People carry a hot table grill by a bar at each end. Two bars per grill make 60,000 a year.

- The bar lies on a plastic shelf 229 mm wide and 40 mm deep, which falls 1° towards the outside, and should cover it. Behind the shelf an upright face gives flat support up to 14.7 mm.
- Two 3.5 mm thread-forming screws come out of that face, 50 mm either side of the middle and 8 mm above the shelf. They reach 22.5 mm into the bar.
- Lift: 60 N upward, at worst on the outer edge.
- It must stay comfortable to hold while the grill is hot, and bear steam, fat and wiping.

Wood conducts little heat and holds screws well, so the bar is beech, stained and lacquered. It is planed to section on a four-sided moulder, with the grain along its 229 mm length; the ends are then rounded on a router.

The section is 40 x 16 mm. Its underside follows the shelf's 1° fall, and the top drops 1 mm to a 12 mm nose radius that suits the palm. The ends are rounded 4 mm, and the edge at the housing is eased by 0.8.

A 60 N lift at the outer edge tries to roll the bar about the top of the upright face, 6.7 mm above the screws. That puts 60 x 40 / 6.7 / 2 = 180 N on each screw. Spread over 3.5 x 22.5 mm of thread, this is 2.3 N/mm², low for beech across the grain. The 2.5 mm pilot holes are 25 mm deep, so the screws neither bottom nor split the wood.

The part in CadQuery (millimetres):

```python
"""Handle."""

from math import radians, tan
import cadquery as cq

draft = 1
back_x = 18
tip_x = 58
shelf_z = 77
top_z = 93
handle_l, handle_w, handle_h = 229, tip_x - back_x, top_z - shelf_z
nose_r, handle_fall, handle_end_r, handle_edge = 12, 1, 4, 0.8
handle_screw_y, handle_pilot, handle_pilot_depth = 50, 2.5, 25


def rise(run, angle=draft):
    return run * tan(radians(angle))


handle = (
    cq.Workplane("XZ")
    .polyline([(0, 0), (handle_w, -rise(handle_w)), (handle_w, handle_h - handle_fall), (0, handle_h)])
    .close()
    .extrude(handle_l / 2, both=True)
    .edges("|Y and >X")
    .edges(">Z")
    .fillet(nose_r)
)
handle = (
    handle.faces("|Y")
    .edges()
    .filter(lambda e: e.Center().x > 1 and e.Center().z > 0)
    .fillet(handle_end_r)
)

# eased edge against the housing
edge = cq.Workplane("XZ").center(0, handle_h).polygon(4, 2 * handle_edge).extrude(handle_l, both=True)
handle = handle.cut(edge)

pilots = (
    cq.Workplane("YZ")
    .pushPoints([(-handle_screw_y, handle_h / 2), (handle_screw_y, handle_h / 2)])
    .circle(handle_pilot / 2)
    .extrude(handle_pilot_depth)
)
handle = handle.cut(pilots)

result = handle
```
